A small workboat has two narrow hulls. This part is the upright wall of the port hull that faces the channel between them, from stem to transom.

Datum: the stem, on the hull's centre plane, at the chine. Stations run aft, heights up.
- Inner face 123 mm from the centre plane from station 490 to the transom at 1,598; ahead of 490 it runs straight to the stem.
- Bilge plate joins at height 0, deck at 298. Bulkheads meet it at 200, 492 and 1,325 (1,420 above height 180).
- Cable seal for a 40 mm hole at station 1,375, height 240. It leads into the stern box, which spans the channel and is welded to this wall from station 1,325 to the transom, its floor at height 170.
- M16 fittings at 1,000, height 150, and 1,120, height 210.
- Pads are welded on for a sprung arm (35 N m) at 222 and 461, for its buffer at 75, for lift guides at 802.
- Water stands up to 125 mm above the chine. All joints watertight.
- Fresh water, outdoors. 200 a year.

The wall is one piece of 2 mm 5052 sheet, laser cut and bent once. The bend, 14 degrees at station 490, turns the straight side into the bow's taper. Two sheets would need an upright seam there, close to the arm's aft pad.

5052 welds well and stands fresh water without plating. The largest free panel lies between the bulkheads at 492 and 1,325 and is 298 mm high. A head of 125 mm gives 0.0012 MPa at its foot; taken over the whole panel, that is 0.75 x 0.0012 x 298² / 2² = 20 MPa, so the water asks for no stiffeners.

The inner bend radius equals the thickness. The three holes are cut in the flat: 40 mm for the cable seal and 16.3 mm for each M16 fitting, which passes freely and is held by its nut. The edges stay plain for welding to bilge, deck and transom, and the wall is painted with the hull.

The model, in CadQuery:

```python
"""Port inner side. The solid's x runs to port from the hull's centre plane, y aft from the stem, z up; the chine, height 0 in the brief, lies at z = 420."""

import math
import cadquery as cq

PLATE = 2  # hull and stern box plating, also its inner bend radius
HULL_L = 1600
HULL_HALF = 125
DECK = 720
KNUCKLE = 490  # where the bow's taper ends
CHINE = 420
HALF, SHEER, HULL_END = HULL_HALF - PLATE, DECK - PLATE, HULL_L - PLATE
GROMMET_HOLE = 40  # lugs and plugs pass the bare hole, and a split seal is then closed round their cables
WAY_Y, WAY_Z = 1375, 660  # where the cables enter the stern box
BAY_VENT = (1120, 630)
LIFT_SOCKET = (1000, 570)
GLAND_D = 16  # entry thread, major diameter

angle = math.atan2(HALF, KNUCKLE)  # the bow's taper
stem = (-PLATE * math.cos(angle), -PLATE * math.sin(angle))
outer_knuckle = KNUCKLE - PLATE * math.tan(angle / 2)
mid_z = (CHINE + SHEER) / 2

# A bent sheet, inner radius one thickness
side = (
    cq.Workplane("XY", origin=(0, 0, CHINE))
    .polyline([
        (0, 0),
        (-HALF, KNUCKLE),
        (-HALF, HULL_END),
        (-HULL_HALF, HULL_END),
        (-HULL_HALF, outer_knuckle),
        stem,
    ])
    .close()
    .extrude(SHEER - CHINE)
    .edges(cq.selectors.NearestToPointSelector((-HALF, KNUCKLE, mid_z)))
    .fillet(PLATE)
    .edges(cq.selectors.NearestToPointSelector((-HULL_HALF, outer_knuckle, mid_z)))
    .fillet(2 * PLATE)
)

wall = cq.Workplane("YZ", origin=(-HULL_HALF, 0, 0))
grommet_hole = wall.center(WAY_Y, WAY_Z).circle(GROMMET_HOLE / 2).extrude(PLATE + 1, both=True)
gland_holes = (
    wall.pushPoints([LIFT_SOCKET, BAY_VENT])
    .circle((GLAND_D + 0.3) / 2)
    .extrude(PLATE + 1, both=True)
)

result = side.cut(grommet_hole).cut(gland_holes)
```
